A 6 mm vacuum tube loops over from a robot's forearm and drops into the top of its hollow tool shaft. Something must lead it in without chafing.

- The shaft's bore is 11 mm. At its top is a clamped collar, 30 mm across and level with the shaft's end, with three M3 threads on a 24 mm circle.
- The shaft travels 150 mm and turns a full turn each way, while the tube's other end stays still.
- At the lowest position the shaft's end lies 84 mm below the forearm's cover. Shaft and guide pass through a 34 mm hole there, and the tube must not be dragged over its edge.
- The only load is the tube's own stiffness. The shaft is greased, the room dry.
- 1,500 a year.

The tube rubs and twists in the guide as the shaft moves, so the guide is acetal, which is slippery and stands grease. It is a plain round part, turned from bar.

Its length is set by the lowest position. At 68 mm long, its mouth stops 16 mm below the cover instead of 84 mm, so the tube enters near the middle of the hole and stays off the edge.

The bore is 11 mm, the same as the shaft's, to leave no step for the tube to catch on. Its lower edge is therefore square and only deburred: a 0.5 mm chamfer would open the bore to 12 mm at the joint and bare a ledge 0.5 mm wide on the shaft's end, where the tube could catch as it is pushed in. What remains is at most the screws' 0.2 mm of play. Over the last 9 mm it flares to 18 mm, which lets the tube lean over into its loop without a kink. A tube that leans on the flare's rim would chafe on a sharp corner, so the rim is rounded to a 1 mm radius, which opens the mouth to 19.4 mm at its end face. The stem is 16 mm outside, leaving a 2.5 mm wall.

A flange 30 mm across and 4 mm thick matches the collar and takes the three M3 screws. It is the widest point and passes the 34 mm hole with 2 mm all round.

The model, in FreeCAD:

```python
"""Tube guide."""

import math

import FreeCAD as App
import Part
from FreeCAD import Vector

CLEAR = {3: 3.4, 4: 4.5, 5: 5.5, 6: 6.6, 8: 9}  # ISO 273 medium
LEAD_IN = 0.5
COLLAR_D = 30
GUIDE_D, GUIDE_BORE, GUIDE_L, GUIDE_FLANGE_T, GUIDE_MOUTH_D, GUIDE_FLARE, GUIDE_CIRCLE = 16, 11, 68, 4, 22, 9, 24
GUIDE_RIM_R = 1  # the tube leans on the mouth's inner rim


def polar(radius, angle, centre=(0, 0)):
    return centre[0] + radius * math.cos(math.radians(angle)), centre[1] + radius * math.sin(math.radians(angle))


def bolt_circle(diameter, count, start=0, centre=(0, 0)):
    return [polar(diameter / 2, start + 360 * k / count, centre) for k in range(count)]


def drilled(shape, points, z, d, depth):
    return shape.cut([Part.makeCylinder(d / 2, depth, Vector(x, y, z - depth)) for x, y in points])


def chamfered(profile):
    """The corners of a turned profile of (r, z) or (r, z, chamfer)."""
    corners = []
    for before, point, after in zip(profile[-1:] + profile[:-1], profile, profile[1:] + profile[:1]):
        for other in (before, after) if len(point) > 2 else ():
            share = point[2] / math.dist(point[:2], other[:2])
            corners.append(tuple(p + (o - p) * share for p, o in zip(point[:2], other[:2])))
        if len(point) == 2:
            corners.append(point)
    return corners


def half_section(profile):
    points = [Vector(r, 0, z) for r, z in chamfered(profile)]
    return Part.Face(Part.makePolygon(points + points[:1]))


GUIDE_SCREWS = bolt_circle(GUIDE_CIRCLE, 3, 60)
# The bore's lower edge stays square, to bare no ledge on the shaft's end
GUIDE_PROFILE = [
    (GUIDE_BORE / 2, 0), (COLLAR_D / 2, 0, 0.3), (COLLAR_D / 2, GUIDE_FLANGE_T, 0.3), (GUIDE_D / 2, GUIDE_FLANGE_T), (GUIDE_D / 2, GUIDE_L - GUIDE_FLARE),
    (GUIDE_MOUTH_D / 2, GUIDE_L - 2), (GUIDE_MOUTH_D / 2, GUIDE_L, LEAD_IN), (GUIDE_MOUTH_D / 2 - 2, GUIDE_L), (GUIDE_BORE / 2, GUIDE_L - GUIDE_FLARE)]


def make_tube_guide():
    guide = half_section(GUIDE_PROFILE).revolve(Vector(0, 0, 0), Vector(0, 0, 1), 360)
    rims = [e for e in guide.Edges if isinstance(e.Curve, Part.Circle) and abs(e.Curve.Center.z - GUIDE_L) < 1e-4]
    guide = guide.makeFillet(GUIDE_RIM_R, [min(rims, key=lambda e: e.Curve.Radius)])
    return drilled(guide, GUIDE_SCREWS, GUIDE_FLANGE_T, CLEAR[3], GUIDE_FLANGE_T)


result = make_tube_guide()
Part.show(result)
```
